If the control of a tilting table fails, this part ends the travel before leads or gear are damaged. Angles count from the bottom, radii from the tilt axis.

- It lies in a groove in the face of the turning journal: radius 39.5 mm, 8.6 mm wide, 5.5 mm deep. Both ends, at 148.8 degrees to either side, open into a 12 mm round pocket at radius 37.5 mm with an M3 thread in its centre.
- A fixed 8 mm steel pin runs in the groove at the same radius, its tip 0.5 mm off the floor. It must be stopped at 112 degrees each way.
- The motor can hold 102 N m at the axis; the gear survives 255 N m for a moment. The stop must yield between the two. An overrun brings about 6 J.
- A fixed face passes 0.5 mm over the groove's mouth.
- Coolant gets in. The part is renewed after an overrun.
- One at each end: 600 a year.

This stop has to be the weak link, so it is made of acetal. In compression the plastic yields at about 110 MPa, and the pin can press on 8 × 4.5 mm of it at most. That gives 4 kN, or about 160 N m at a radius of 39.5 mm: above what the motor holds and below what the gear survives. Stopping 6 J then crushes it by at least 6 / 4 = 1.5 mm. These are estimates, to be tested. A steel pad would hand the blow on to the gear.

The outline follows the groove with 0.2 mm of play on each side. The centre of its round nose lies at 123.8 degrees, which halts the middle of the pin at 112. The 11.6 mm head drops into the pocket, whose wall backs it.

The shape is flat, so it is laser cut from 5 mm sheet without a mould, and lies 0.5 mm below the groove's mouth. The two ends of the groove are mirror images. The screw hole is countersunk from both sides, so one part turned over fits either end.

CAD program (build123d, mm):

```python
"""Stop pad."""

from math import asin, cos, degrees, radians, sin
from build123d import *

CLEAR = {3: 3.4, 4: 4.5, 5: 5.5, 6: 6.6, 25: 25.5}
HEAD = {3: 6.8, 5: 10, 6: 11}  # countersink for M3, counterbores for M5 and M6
TILT = 112
STOP_R = 39.5
STOP_D = 8
STOP_W = 8.6
PAD_W, PAD_T, PAD_ARC, POCKET_D, POCKET_R = 8.2, 5, 25, 12, 37.5
PAD_NOSE = TILT + 2 * degrees(asin((STOP_D + PAD_W) / 4 / STOP_R))
STOP_ARC = PAD_NOSE + PAD_ARC


def circle(pcd, angles, z=0, start=0):
    """Places on a bolt circle: at the given angles, or so many evenly spaced."""
    if isinstance(angles, int):
        angles = [360 * k / angles for k in range(angles)]
    return [(pcd / 2 * cos(radians(start + a)), pcd / 2 * sin(radians(start + a)), z) for a in angles]


FLIP = Rot(0, 180, 0)
POCKETS = circle(2 * POCKET_R, (STOP_ARC, -STOP_ARC), start=-90)

with BuildPart() as pad:
    with BuildSketch():
        with BuildLine(mode=Mode.PRIVATE):
            arc = CenterArc((0, 0), STOP_R, PAD_NOSE - 90, PAD_ARC)
        SlotArc(arc, PAD_W)
        with Locations(POCKETS[0]):
            Circle((POCKET_D - STOP_W + PAD_W) / 2)
    extrude(amount=PAD_T)
    with Locations(POCKETS[0]), Locations(Pos(0, 0, PAD_T), FLIP):  # from both sides, so that it fits either end
        CounterSinkHole(CLEAR[3] / 2, HEAD[3] / 2, counter_sink_angle=90)

result = pad.part
```
